Magnetic core of a brushless motor's stator. Datum: motor axis; angles from one tooth's centreline.

- Rotor inside: 79 mm, 8 poles, 0.55 T peak, 600 Hz; air gap 0.5 mm, bore H8.
- Aluminium housing shrunk onto 120 mm h8, 0.18 to 0.27 mm tight; friction takes 0.45 N m.
- Twelve coils, one a tooth, every 30°. Each fills 43.7 to 49.7 mm from the axis and 4 to 7 mm either side of its tooth's centreline.
- Each tooth must collect 0.20 mWb, at no more than 1.5 T.
- Film 0.25 mm thick lines the slots; a 3 mm winding needle then passes through each opening with at least 0.3 mm a side.
- End insulators: three press-fit pegs for 3 mm holes, 5 mm long, on a 110 mm circle at 60°, 180° and 300°.
- Winding nest: key for a groove 3.5 mm wide and 3 mm deep, at 240°.
- 50,000 a year.

The rotor settles the length: 0.55 T × 20.9 mm tooth pitch × 0.83 for the sine gives 0.20 mWb at a 21 mm stack. Stems 7 mm wide then run at 1.4 T and leave 0.5 mm a side for insulation under the coils.

At 600 Hz eddy currents matter, so the core is a stack of 0.35 mm coated M270-35A sheets. Some three million sheets a year justify a progressive die, which also interlocks them. Every sheet has the same outline, with slot corners of 0.75 mm radius.

The ring is unbroken, so the housing squeezes solid steel. It is 9 mm thick behind the slots, which leaves 3.5 mm of steel outside the peg holes. The holes and the key groove lie behind teeth, away from the slots.

The openings are 4.3 mm: less two films, the needle has 3.8 mm. Wide shoes cover the rest of the bore and gather the flux. Steam-blueing slows rust on the cut edges.

The model, in CadQuery:

```python
"""Core."""

from math import cos, radians, sin, tan
import cadquery as cq

TEETH = 12
PITCH = 360 / TEETH
CORE_D = 120  # ISO 286 h8; an aluminium housing is shrunk on 0.18 to 0.27 tight, so that it grips when hot
BORE_D = 80  # ISO 286 H8; 0.5 of air round a 79 mm rotor of 8 poles and 0.55 T
STACK = 21
STEM = 7
SLOT_FRONT = 42.6  # back of the shoes, measured along the slot
SLOT_BACK = 50.3  # inside of the yoke, measured along the tooth
SLOT_OPENING = 4.3
SLOT_CORNER_R, SLOT_BACK_R, SHOE_TIP_R = 0.75, 30, 0.5
KEY_W, KEY_DEPTH, KEY_ANGLE = 3.5, 3, 8 * PITCH  # the key of the winding nest indexes the steel by this groove
PEGS, PEG_CIRCLE, PEG_ANGLE, PEG_HOLE = 3, 110, 2 * PITCH, 3  # the insulators are pressed into these holes
COIL_R = 46.7


def slot_corners():
    """A slot that lies along x: shoe, tooth root, middle of the yoke, tooth root, shoe."""
    half = radians(PITCH / 2)
    side, front, back = STEM / 2, SLOT_FRONT, SLOT_BACK
    shoe_y = front * tan(half) - side / cos(half)
    root_x, root_y = back * cos(half) + side * sin(half), back * sin(half) - side * cos(half)
    return [(front, -shoe_y), (root_x, -root_y), (back / cos(half), 0), (root_x, root_y), (front, shoe_y)]


def slot_outline():
    return (
        cq.Workplane("XY")
        .polyline(slot_corners())
        .close()
        .extrude(STACK)
        .edges("|Z and (not >X)")
        .fillet(SLOT_CORNER_R)
        .edges("|Z and >X")
        .fillet(SLOT_BACK_R)
    )


def open_slot():
    """The slot with its opening to the bore."""
    opening = cq.Workplane("XY").box(COIL_R, SLOT_OPENING, STACK, centered=(False, True, False))
    shoe_tips = cq.selectors.BoxSelector(
        (SLOT_FRONT - 0.1, -SLOT_OPENING, -1), (SLOT_FRONT + 0.1, SLOT_OPENING, STACK + 1)
    )
    return slot_outline().union(opening).edges("|Z").edges(shoe_tips).fillet(SHOE_TIP_R)


slot = open_slot()
key = (
    cq.Workplane("XY")
    .center(CORE_D / 2, 0)
    .slot2D(2 * KEY_DEPTH, KEY_W)
    .extrude(STACK)
    .rotate((0, 0, 0), (0, 0, 1), KEY_ANGLE)
)

core = (
    cq.Workplane("XY")
    .circle(CORE_D / 2)
    .circle(BORE_D / 2)
    .polarArray(PEG_CIRCLE / 2, PEG_ANGLE, 360, PEGS)
    .circle(PEG_HOLE / 2)
    .extrude(STACK)
    .cut(key)
)
for i in range(TEETH):
    core = core.cut(slot.rotate((0, 0, 0), (0, 0, 1), (i + 0.5) * PITCH))

result = core
```
